In hand pliers that crimp three sizes of wire terminal, this jaw stays with the frame while a second jaw closes on it from below. The datum is the main pin's centre, x toward the handles, y up; the jaws meet at y = 0.

- Frame: two plates 6.2 mm apart. Toward the nose their lower edge runs from (−23.7, 9.9) to (−9.1, 4.9); anything thicker than the gap stays below it. Shanks of 5.5 mm at (−15.3, 15) and 4 mm at (12, 20) cross them.
- Opposing troughs: centred at x = −35.7, −27.7 and −17.7; 6.4, 6.8 and 9 mm wide; 9, 9 and 10 mm thick.
- Trough floors: front half at y = −3.6, −4.2, −4.8; rear half at −3.25, −3.8, −4.625.
- Heights left when shut: front 2.8, 3.4, 4.0 mm; rear 2.1, 2.6, 3.65 mm.
- The tips meet ahead of x = −38.5 and set these heights.
- The moving jaw's hub has a flat top 8 mm above the pin, ending at x = 18.1 in a 1.5 mm round. Stop it at 15.7° open.
- Load: 3,500 N at x = −17.7, once 10,000 N.
- 20,000 a year, in greasy workshops.

The jaw needs hard, exact pressing faces on a body of changing thickness. I choose 42CrMo4, investment cast, with the punches milled and the part hardened and ground.

The shank is 6.2 mm thick to fill the plate gap, while the die blocks widen to 9 and 10 mm to match the troughs. Each nest has two punches, because sleeve and barrel finish at different heights. The front crowns stand at y = −0.8, which leaves 2.8, 3.4 and 4.0 mm above the floors. A 2 mm relief separates front from rear. The punches are 5.6, 6 and 8.2 mm wide, 0.4 mm clear of the troughs each side, and hollowed 0.4 mm to cup the terminal.

Behind the tip land the face stands back to y = 0.9, so only the tip sets the height. The shank's underside touches the open hub from 17 mm along; nearer the pin it stands clear, since an error there would turn the jaw further. Recesses 1.3 mm deep lighten the nose, and a groove marks each nest.

CAD program (CadQuery, mm):

```python
"""Fixed jaw. With stock: the casting, whose punches are still to be finished and which has no holes."""

from math import cos, radians, sin
import cadquery as cq


def polar(start, length, angle):
    return start[0] + length * cos(radians(angle)), start[1] + length * sin(radians(angle))


PLATE_T = 2.5
GAP = 6.2
FACE = GAP / 2 + PLATE_T
LARGE_RIVET, LARGE_AT, SMALL_RIVET, SMALL_AT = (5.5, 7.4), (-15.3, 15), (4, 6), (12, 20)  # (shank, countersink), place
PIVOT = (0, 0)
JAW_WIDE, HEEL_R, PAD_FROM = 15.7, 8, 17  # only the far end of the moving jaw's hub, its heel, meets this jaw
NESTS = [(-35.7, 5.6, 2.1, 2.8), (-27.7, 6, 2.6, 3.4), (-17.7, 8.2, 3.65, 4)]
CROWN_Y, ROOF_Y, PUNCH_SAG, ROOT_FILLET, RELIEF_W = -0.8, 0.9, 0.4, 0.6, 2
NOSE_X, DIE_X, STEP_X, THROAT_X, DIE_H, EDGE_R = -42, -41.4, -23.4, -11.8, 7, 0.4
LAND_X = NESTS[0][0] - NESTS[0][1] / 2  # in front of it the jaws meet
DIE_BLOCKS = [(DIE_X, STEP_X, 9), (STEP_X, THROAT_X, 10)]  # from x, to x, thickness
INDEX_W, INDEX_TOP, INDEX_DEPTH = 2.2, 3.8, 0.3  # a groove marks each nest's centre
HEEL_STOP = polar(PIVOT, HEEL_R, 90 + JAW_WIDE)
SHANK = [(-5, 8.8, 4), (*polar(HEEL_STOP, PAD_FROM, JAW_WIDE), 2), (*polar(HEEL_STOP, 22, JAW_WIDE), 2), (19.5, 26.4, 3), (-9.4, 26.4, 12)]
FIXED_JAW = [(NOSE_X, 11.7, 3), (NOSE_X, -1, 0.5), (THROAT_X, -1, 0.5), (THROAT_X, 4.6, 1), *SHANK]
FIXED_DIE = [(DIE_X, 0, 0), (THROAT_X, 0, 0), (THROAT_X, 4.3, 0), (-18.5, 6.6, 3), (DIE_X, 6.6, 0.8)]
RECESS, RECESS_DEPTH = [(-42.5, 9.2, 0.8), (-24.3, 9.2, 1), (-24.3, 17.8, 1.2)], 1.3
FIXED_JAW_HOLES = [(LARGE_AT, LARGE_RIVET[0]), (SMALL_AT, SMALL_RIVET[0])]


def outline(corners):
    points = [cq.Vector(x, y, 0) for x, y, _ in corners]
    shape = cq.Face.makeFromWires(cq.Wire.makePolygon(points, close=True))
    for point, (_, _, radius) in zip(points, corners):
        if radius:
            corner = min(shape.Vertices(), key=lambda v: (v.Center() - point).Length)
            shape = shape.fillet2D(radius, [corner])
    return shape.outerWire()


def block(corners, thick):
    return cq.Workplane("XY").add(outline(corners)).toPending().extrude(thick).translate((0, 0, -thick / 2))


def pad(corners, thick, edge_r=EDGE_R):
    return block(corners, thick).faces("|Z").edges().fillet(edge_r)


def lands(nest):
    """For the sleeve land in front and the barrel land behind: its side, the punch's crown and the trough's floor."""
    barrel, sleeve = nest[2:]
    middle = CROWN_Y - sleeve / 2
    return [(side, middle + high / 2, middle - high / 2) for side, high in ((1, sleeve), (-1, barrel))]


def punch(x, width, crown, z, length):
    left, right = (x - width / 2, crown - PUNCH_SAG), (x + width / 2, crown - PUNCH_SAG)
    return (
        cq.Workplane("XY", origin=(0, 0, z))
        .moveTo(*left)
        .threePointArc((x, crown), right)
        .lineTo(right[0], ROOF_Y)
        .lineTo(left[0], ROOF_Y)
        .close()
        .extrude(length)
    )


stock = 0

jaw = pad(FIXED_JAW, GAP)
for x0, x1, thick in DIE_BLOCKS:
    span = cq.Workplane("XY", origin=(x0, 0, 0)).box(x1 - x0, DIE_H, thick, centered=(False, False, True))
    jaw = jaw.union(block(FIXED_DIE, thick).intersect(span))

# behind the tip's land the face stands back
jaw = jaw.cut(
    cq.Workplane("XY", origin=(0, 0, -FACE))
    .polyline([(NOSE_X - 1, -2), (0, -2), (0, ROOF_Y), (LAND_X, ROOF_Y), (LAND_X, 0), (NOSE_X - 1, 0)])
    .close()
    .extrude(2 * FACE)
)

for nest in NESTS:
    x, width = nest[:2]
    half = next(thick for x0, x1, thick in DIE_BLOCKS if x0 < x < x1) / 2
    for side, crown, _ in lands(nest):
        jaw = jaw.union(punch(x, width, crown - stock, side * RELIEF_W / 2, side * (half - RELIEF_W / 2)))
    jaw = jaw.cut(
        cq.Workplane("XY", origin=(x, 0, half)).slot2D(2 * INDEX_TOP, INDEX_W, 90).extrude(-INDEX_DEPTH)
    )

# the punches' roots and the step behind the land, without the roof's outer edges
roots = cq.selectors.BoxSelector((LAND_X - 1, ROOF_Y - 0.001, -4), (THROAT_X - 1, ROOF_Y + 0.001, 4))
jaw = jaw.edges(roots).fillet(ROOT_FILLET)

recess = pad(RECESS, 2 * RECESS_DEPTH)
for z in (GAP / 2, -GAP / 2):
    jaw = jaw.cut(recess.translate((0, 0, z)))

for at, d in [] if stock else FIXED_JAW_HOLES:
    jaw = jaw.cut(cq.Workplane("XY", origin=(*at, -FACE)).circle(d / 2).extrude(2 * FACE))

result = jaw
```
